The top link on each side of a toy's scissor lift pushes the box's lid open from below. It isn't attached to the lid, only slides along its underside. Sizes are from the link's lower pivot.

- Pivots: 3 mm rivets at 0 and 30 mm along the link.
- Raised position: the link leans 27° from upright, toward the rear. The lid's hinge axis is 79 mm behind the lower pivot and 18.2 mm below it. The lid's underside runs parallel to a line through that axis, 27 mm above it. The lid's front skirt hangs down from the underside, with its inner face 97 mm from the axis along that line.
- The lid must then be open by at least 40°, with something in hand for play in the lift.
- Folded position: the link lies 18° from level, and the rear wall is 76 mm behind the lower pivot.
- Load in the raised position: up to 12 N from the lid on the link's end.
- Needed: 200 a year, for indoor use.

The free end slides under the lid while the angle between them changes, so it has to be round. A 14 mm wide strip of 3 mm plywood with full-radius ends does that without a roller, and the laser cuts it in one pass.

Length sets the lid's angle. With the end's centre 60 mm from the lower pivot the lid would open 41°, which leaves almost nothing for play. At 65 mm it opens 44°. The end's centre is then 91 mm from the hinge axis and 7 mm under the lid, so the end reaches √(91² − 20²) + 7 = 95.8 mm along the lid. That is 1.2 mm short of the front skirt, so the link can't grow much longer. Folded, the end reaches 65 × 0.95 + 7 = 69 mm back, clear of the wall at 76 mm.

The weakest section is at the 30 mm pivot, where a 3.2 mm hole leaves a section modulus of 97 mm³. With 12 N acting 35 mm away, the stress there is at most 420 / 97 = 4.3 MPa. Further holes at 15, 45 and 60 mm carry no rivets.

The part in build123d (millimetres):

```python
"""Lifting bar."""

from build123d import *

PLY = 3  # set to the measured sheet for each batch
PLAY = 0.2  # of a rivet in its hole
PIN = 3
BORE = PIN + PLAY
BAR_WIDE = 14
HOLE_PITCH = 15
HALF_BAR = 2 * HOLE_PITCH
NOSE = 5  # the lifting bar is longer by this at the end that pushes the lid
long = 2 * HALF_BAR + NOSE
holes = range(0, 2 * HALF_BAR + 1, HOLE_PITCH)

with BuildPart() as strip:
    with BuildSketch():
        with Locations((long / 2, 0)):
            SlotCenterToCenter(long, BAR_WIDE)
        with Locations([(x, 0) for x in holes]):
            Circle(BORE / 2, mode=Mode.SUBTRACT)
    extrude(amount=PLY)

result = strip.part
```
